- The hollow aluminium mast of a pallet wrapping robot has a slot 120 mm wide down its rear face. This part keeps hands off the lift belt inside. Datum: the slot's centre line on that face.
- Mast: 1,960 mm tall. To the right of the slot its face is 51 wide and 5.3 thick, and may be drilled.
- Belt: 20 wide, centred 55 to the right, 71 in from the face.
- A moving arm, 35 wide and centred 34 to the left, must keep its way through the slot.
- Inside, moving parts come within 6 of the face. Outside, the edges of three plates pass 10 from it.
- It comes off when the belt is changed.
- 300 a year, in plain sight beside the painted mast.

A strip over the right half of the slot is not enough. It leaves 56 mm open for the moving arm, where a hand goes in and reaches the belt 86 mm away; ISO 13857 asks for 850 mm behind so wide a slot. So I ask the designers of the arm and the mast for a cover band that travels with the arm and closes round it, 66 mm wide to lap both edges by 5. It has 7 mm of depth between this strip and the passing plates, and must be too stiff across for a hand to push it off its laps. The arm runs to within 30 mm of both ends of the slot, so the band has to wind up beyond them, and room for that is still to be found. Until the band is fitted the belt can be reached, and the lift must not run with people near.

For the right half I take a stock aluminium flat, 80 x 3 mm with rounded edges, so the only work is sawing to 1,959 mm, drilling and coating. It expands with the mast.

It reaches from 4 mm left of the centre line to 76 right. That leaves 12 mm beside the moving arm, and puts the belt's edge 49 mm sideways and 71 deep from the guard's edge.

Only the right side can be screwed down, so 64 mm stands free over the slot. How far a hand can push that edge in, midway between two screws, is to be tested against the 6 mm to the moving parts. A 2 mm flat would fail: by the strip's twist alone, its edge gives 6 mm at about 70 N, which a hand easily exceeds. At 3 mm thick that takes about 240 N.

Five M5 button screws hold it, 460 mm apart. Their heads and the strip take under 6 of the 10 mm outside. Holes of 5.8 mm forgive the pitch error over that length.

The part in CadQuery (millimetres):

```python
"""Belt guard. The mast's slotted face lies at x = 157, and x points out of it.
y runs to the right from the slot's centre line, and z up, with the mast's foot at 235."""

import cadquery as cq

FRAME_TOP = 235
MAST_X1 = 157
MAST_TOP = 2195
BELT_GUARD = (-4, 76)
BELT_GUARD_SCREWS = [(68, 295 + 460 * k) for k in range(5)]
BELT_GUARD_T, BELT_GUARD_R, BELT_GUARD_HOLE = 3, 0.5, 5.8  # a stock flat with rounded edges; holes to ISO 273 coarse

guard = (
    cq.Workplane("XY", origin=(MAST_X1, BELT_GUARD[0], FRAME_TOP))
    .box(BELT_GUARD_T, BELT_GUARD[1] - BELT_GUARD[0], MAST_TOP - FRAME_TOP - 1, centered=False)
    .edges("|Z")
    .fillet(BELT_GUARD_R)
)

screw_holes = (
    cq.Workplane("YZ", origin=(MAST_X1, 0, 0))
    .pushPoints(BELT_GUARD_SCREWS)
    .circle(BELT_GUARD_HOLE / 2)
    .extrude(BELT_GUARD_T)
)

result = guard.cut(screw_holes)
```
